Under the boiler of an oil diffusion pump, six heaters with sheaths at 400 °C or more face a ceramic fibre blanket, and a shield lying loose on that blanket has to throw their heat back up. Measured down from the boiler plate's underside, live heater terminals end at 50 mm and the blanket's top is at 64 mm; the skirt around has a bore of 888 mm, and three posts of 16 mm pass through at a radius of 290 mm, 120 degrees apart. The middle gets hotter than the rim, yet the shield must stay flat and away from the terminals, and it comes out downward with the blanket whenever a heater is changed, on each of 100 pumps a year.

Only 14 mm separates the blanket from live terminals, so the shield must be thin and must not bulge. I laser cut it from 1 mm stainless 304, left bare to reflect, which keeps 13 mm clear.

A plain disc would not stay flat. If the middle, out to 250 mm in radius, runs 100 K hotter than a rim that holds it in, it can bow by 250 × √(1.5 × 17 × 10⁻⁶ × 100) = 13 mm. Twelve radial slits therefore cut the rim from 250 mm outward. The segments between them move apart and the middle grows in its own plane. The slits are 3 mm wide and have round ends.

The disc is 884 mm across, 2 mm a side inside the skirt, so it covers nearly the whole blanket and still drops out with it. The post holes are 20 mm, which gives 2 mm a side, and lie midway between slits, where the segments are whole. A hot shield needs that room. If it reaches 350 °C, it grows 290 × 17 × 10⁻⁶ × 330 = 1.6 mm at the posts, while the steel boiler plate that carries them, at about 250 °C, moves them out by only 290 × 12 × 10⁻⁶ × 230 = 0.8 mm. Holes of 17 mm would give way by 0.5 mm, so the posts would hold the shield in by the last 0.3 mm and it could still bow toward the terminals. At 20 mm it stays free, with 1.2 mm a side left when hot.

CAD program (OpenSCAD, mm):

```openscad
// Heat shield. z = 0 is its underside, on the blanket 64 mm below the boiler plate's underside; z points up.

$fn = 96;

HEATERS = 6;
HEATER_ANGLE = -15;
COVER_D = 884;
REFLECTOR_T = 1;
// the shield's cooler rim is slit, so that its hot middle grows flat and stays clear of the terminals
SLITS = 12;
SLIT_R = 250;
SLIT_W = 3;
POST_D = 16;
POST_R = 290;
POST_PLAY = 2;  // a side: the hot shield outgrows the posts' circle by 0.8

function polar(r, angle) = [r * cos(angle), r * sin(angle)];

POSTS = [for (k = [0 : 2 : HEATERS - 1]) polar(POST_R, HEATER_ANGLE + (k + 0.5) * 360 / HEATERS)];

module floor_disc(hole) {
    difference() {
        circle(d = COVER_D, $fn = 720);
        for (p = POSTS)
            translate(p) circle(d = hole);
    }
}

// round at its inner end, open at the rim
module slit() {
    hull()
        for (x = [SLIT_R + SLIT_W / 2, COVER_D / 2 + SLIT_W])
            translate([x, 0]) circle(d = SLIT_W);
}

module reflector() {
    linear_extrude(REFLECTOR_T)
        difference() {
            floor_disc(POST_D + 2 * POST_PLAY);
            for (i = [0 : SLITS - 1])
                rotate(i * 360 / SLITS) slit();
        }
}

reflector();
```
